A mobile carrier needs a visible cover round its body wall, which is 812 × 552 mm with R58 corners; 200 a year, indoors, exposed to knocks. With heights from the floor and x rearwards from the middle, the cover must stay above a bumper that ends at 46 mm and stands 24 mm out from the wall. At the ends it stays below lights and controls that start at 153 mm; along the sides it may reach 195 mm. M4 screws from inside the wall hold it, in nuts 8.5 mm high with 20 mm heads that are bonded inside the cover, at 108 mm, at x ±140 and ±270 and at the front 120 mm either side of the middle. Wheels of 125 mm stand at x = 0, axle at 62.5 mm; their tyres reach 8 mm out from the wall, and on a bump they rise up to 9.5 mm and swing 3.5 mm forwards. At the rear a 60 × 54 mm charging block comes through, centred at 90 mm, under a plate with M4 screws on 142 × 64 mm, which also turn into nuts bonded inside the cover. On the right a breaker lever must be reachable at x = 100, height 152 mm.

A one-piece cover with rounded corners and smooth faces suits pressure forming: the tool is cheap enough for 200 a year, and ABS takes knocks and paint. A 5 mm sheet thins to about 3 mm. It's formed into a hollow tool, so the outer face is the accurate one, and 1° of draft lets it out.

The cover stands about 12 mm out from the wall, half as far as the bumper, so the bumper hits first. It starts at 50 mm. Its top edge is one arc of R2100, from 186 mm in the middle down to about 144 mm at the ends, under the lights. An R6 shoulder turns inwards there and stops 1.5 mm short of the wall.

The wheel arches are R75, which leaves 12.5 mm round a level wheel and 2.3 mm round one at the top of its travel, and flare out at R46 to the lower edge. R70 is too small: the raised wheel passes 2.7 mm beyond such an arch's edge, with less than 0.4 mm between the tyre and the inside of a 3 mm wall, and a formed wall varies by more, so the tyre could rub. The router also cuts a 61 × 55 mm opening for the charging block, a 58 × 32 mm window for the breaker and four 4.5 mm screw holes.

The part in FreeCAD (millimetres):

```python
"""Shell."""

import FreeCAD as App
import Part
from FreeCAD import Vector
from math import atan2, cos, degrees, radians, sin, sqrt, tan

LENGTH = 860
WIDTH = 600
SIDES = (-1, 1)  # left, right
CORNERS = [(1, 1), (-1, 1), (-1, -1), (1, -1)]
CLEAR = {3: 3.4, 4: 4.5, 5: 5.5, 6: 6.6, 8: 9}
BODY_X = 406
BODY_Y = 276
BODY_R = 58
DECK_Z = 200
SHELL_OUT, SHELL_Z = 12, 50  # how far the shell stands out from the wall at the height of the charging port, and its lower edge
SHELL_T = 3
SHELL_DRAFT = 1
SHELL_GAP = 1.5
CREST, WAVE_R, SHOULDER_R = 186, 2100, 6
ARCH_R, FLARE_R = 75, 46  # the arch clears a wheel at the top of its travel
PORT_Z = 90
PORT_SCREWS = (142, 64)
NOSE_W = 60
NOSE_H = 54
NOSE_R = 5
NOSE_PLAY = 0.5
BREAKER_AT = (100, BODY_Y, 90)
BREAKER_Z = 152
BREAKER_WINDOW = (58, 32)
WINDOW_CORNER = 3
BASE_Z = 24
BASE_T = 8
FLOOR = BASE_Z + BASE_T
WHEEL_D = 125
AXLE_Z = WHEEL_D / 2


def polar(r, angle, centre=(0, 0)):
    return centre[0] + r * cos(radians(angle)), centre[1] + r * sin(radians(angle))


def grid(along, across, centre=(0, 0)):
    return [(centre[0] + a * along / 2, centre[1] + b * across / 2) for a, b in CORNERS]


def shell_out(z):
    """How far the shell's face stands out from the wall at a height."""
    return SHELL_OUT - (z - PORT_Z) * tan(radians(SHELL_DRAFT))


def round_edges(box, way, r):
    """The box with its edges along way rounded."""
    edges = [e for e in box.Edges if abs(e.tangentAt(e.FirstParameter).dot(way)) > 0.5]
    return box.makeFillet(r, edges)


def end_window(x0, x1):
    """The opening for the charging port's insulator."""
    w, h = NOSE_W + 2 * NOSE_PLAY, NOSE_H + 2 * NOSE_PLAY
    box = Part.makeBox(x1 - x0, w, h, Vector(x0, -w / 2, PORT_Z - h / 2))
    return round_edges(box, Vector(1, 0, 0), NOSE_R)


def side_window(size, out, t):
    """An opening for the main breaker, in a sheet whose face lies so far out from the wall's."""
    w, h = size
    x, y, _ = BREAKER_AT
    box = Part.makeBox(w, t, h, Vector(x - w / 2, y + out - t, BREAKER_Z - h / 2))
    return round_edges(box, Vector(0, 1, 0), WINDOW_CORNER)


FLARE_X = sqrt((ARCH_R + FLARE_R) ** 2 - (SHELL_Z + FLARE_R - AXLE_Z) ** 2)
FLARE_ANGLE = degrees(atan2(SHELL_Z + FLARE_R - AXLE_Z, FLARE_X))
PORT_FACE = App.Placement(Vector(BODY_X + SHELL_OUT, 0, PORT_Z), App.Rotation(Vector(0, 1, 0), 90 - SHELL_DRAFT))  # the charging plate leans with the shell
PORT_WAY = PORT_FACE.Rotation.multVec(Vector(0, 0, 1))


def shell_body(inset, low):
    """The shell's outer form down to the height low, or the form that lies so far inside it."""
    sections = [body_plan(shell_out(z) - inset, z) for z in (low, DECK_Z)]
    body = Part.makeLoft(sections, True, True)
    wave = Part.makeCylinder(WAVE_R - inset, 2 * WIDTH, Vector(0, -WIDTH, CREST - WAVE_R), Vector(0, 1, 0))
    body = body.common(wave)
    top = max(body.Faces, key=lambda f: f.CenterOfMass.z)
    return body.makeFillet(SHOULDER_R - inset, top.Edges)


def shell_arch():
    """The flared wheel arch, as x and z."""
    def point(x, z):
        return Vector(x, -WIDTH, z)

    x, z = polar(ARCH_R, FLARE_ANGLE, (0, AXLE_Z))
    mx, mz = polar(FLARE_R, 225 + FLARE_ANGLE / 2, (FLARE_X, SHELL_Z + FLARE_R))
    arch = Part.Arc(point(-x, z), point(0, AXLE_Z + ARCH_R), point(x, z)).toShape()
    left, right = [
        Part.Arc(point(s * x, z), point(s * mx, mz), point(s * FLARE_X, SHELL_Z)).toShape()
        for s in SIDES
    ]
    foot = Part.makePolygon([
        point(FLARE_X, SHELL_Z), point(FLARE_X, FLOOR), point(-FLARE_X, FLOOR), point(-FLARE_X, SHELL_Z)
    ])
    return Part.Face(Part.Wire([arch, right] + foot.Edges + [left]))


def body_plan(out, z=0):
    """The body's outline, so far out from its wall."""
    r = BODY_R + out
    centres = grid(2 * (BODY_X - BODY_R), 2 * (BODY_Y - BODY_R))
    edges = []
    for i, centre in enumerate(centres):
        start, end = 90 * i, 90 * (i + 1)
        edges.append(Part.makeCircle(r, Vector(*centre, z), Vector(0, 0, 1), start, end))
        following = centres[(i + 1) % 4]
        edges.append(Part.makeLine(Vector(*polar(r, end, centre), z), Vector(*polar(r, end, following), z)))
    return Part.Wire(edges)


outside, room = shell_body(0, SHELL_Z), shell_body(SHELL_T, SHELL_Z - 1)
part = outside.cut(room)
part = part.cut(Part.Face(body_plan(SHELL_GAP)).extrude(Vector(0, 0, DECK_Z)))
part = part.cut(shell_arch().extrude(Vector(0, 2 * WIDTH, 0)))
part = part.cut(end_window(BODY_X, LENGTH / 2))
part = part.cut(side_window(BREAKER_WINDOW, SHELL_OUT, SHELL_OUT))
for x, y in grid(*PORT_SCREWS):
    start = PORT_FACE.multVec(Vector(-y, x, 1))
    part = part.cut(Part.makeCylinder(CLEAR[4] / 2, SHELL_T + 2, start, PORT_WAY * -1))

result = part.removeSplitter()
Part.show(result)
```
